- Role: carries a bait boat's propeller and drives it from a coupling, partly under water.
- Datum: the propeller's front face; positions in mm ahead of it.
- Propeller: female M3 thread from 0 back to -6. An M3 lock nut, 2.4 mm thick, bears on the face at 0.
- Lip seal for a 4 mm shaft: 5.3 to 9.3. It goes on last, from the propeller's end.
- Clip DIN 6799 size 3.2, 0.6 mm thick, from 9.9. It takes the ahead thrust through a shim.
- Sintered bushes, bore 4.01 mm: 11.2 to 16.2 and 26 to 31.
- Coupling hub, bore 4 mm: 31.7 to 36.7, with an M3 set screw in its middle.
- 0.02 N m at peak, 5,300 rpm, thrust 5 N, both directions.
- Fresh water at the seal and behind it.
- Yearly need: 40,000.

Everything but the clip slides on from one end or the other, so the shaft steps down toward the propeller. It is turned from stainless 303, which cuts freely and resists fresh water. The journal is ground to 3.97 mm for the bushes and the seal.

Overall it is 42.2 mm long. It starts 5.5 mm inside the propeller and ends flush with the hub.
- The M3 thread is 8.5 mm long: 5.5 in the propeller, the rest for the lock nut. Its core is the weakest section, at 16 x 20 / (π x 2.39³) = 7.5 MPa.
- Behind a short run-out, a cone from 3.5 mm to full size leads the seal's lip on. The thread is smaller than the lip's seat, so it does not cut it.
- The clip's groove is 3.2 mm across and 0.65 mm wide. It lies inboard of the seal, where the lip never runs.
- A flat, 0.4 mm deep and 4.6 mm long, gives the set screw a seat. Its burr cannot jam the hub.

CAD program (CadQuery, mm):

```python
"""Shaft. z = 0 is its aft end, 5.5 mm behind the propeller's front face. M3 from there, then the cone that leads the seal on, the clip's groove, and a flat for the set screw at the other end."""

import cadquery as cq

CAP_SEAT = -12.5
SHAFT_D, SHAFT_PLAY, SHAFT_FLAT, SHAFT_CHAMFER, SHAFT_THREAD, SHAFT_RUN_OUT, SHAFT_CONE = 4, 0.03, (4.6, 0.4), 0.3, (3, 8.5), 1, (3.5, 0.8)
TUBE_L = 25.5
TUBE_FLANGE = (14, 1.5)
GREASE_ROOM = (8.6, 7.7)
BUSH_FLANGE = (8, 1)
END_PLAY = 0.4
WASHER_T = 0.5
CLIP_GROOVE = 3.2
CLIP_T = 0.6
CLIP_PLAY = 0.05
COUPLING_HUB_L = 5
INSERT_L = 6
TUBE_Y = CAP_SEAT + TUBE_FLANGE[1] - TUBE_L
CLIP_Y = TUBE_Y + GREASE_ROOM[1] - BUSH_FLANGE[1] - END_PLAY / 2 - WASHER_T - CLIP_T
COUPLING_Y = TUBE_Y + TUBE_L + BUSH_FLANGE[1] + END_PLAY / 2 + WASHER_T
PROP_Y = -41
SHAFT_Y = PROP_Y - INSERT_L + 0.5
SHAFT_L = round(COUPLING_Y + COUPLING_HUB_L - SHAFT_Y, 1)

r, screw, c, shoulder, groove = (SHAFT_D - SHAFT_PLAY) / 2, SHAFT_THREAD[0] / 2, SHAFT_CHAMFER, SHAFT_THREAD[1] + SHAFT_RUN_OUT, CLIP_Y - SHAFT_Y - CLIP_PLAY
shaft = (
    cq.Workplane("XZ")
    .polyline([
        (0, 0), (screw - c, 0), (screw, c), (screw, shoulder),
        (SHAFT_CONE[0] / 2, shoulder), (r, shoulder + SHAFT_CONE[1]),
        (r, groove), (CLIP_GROOVE / 2, groove),
        (CLIP_GROOVE / 2, groove + CLIP_T + CLIP_PLAY), (r, groove + CLIP_T + CLIP_PLAY),
        (r, SHAFT_L - c), (r - c, SHAFT_L), (0, SHAFT_L),
    ])
    .close()
    .revolve(360, (0, 0), (0, 1))
)
flat = (
    cq.Workplane("XY")
    .box(SHAFT_D, SHAFT_D, SHAFT_FLAT[0], centered=(True, False, False))
    .translate((0, SHAFT_D / 2 - SHAFT_FLAT[1], SHAFT_L - SHAFT_FLAT[0]))
)

result = shaft.cut(flat)
```
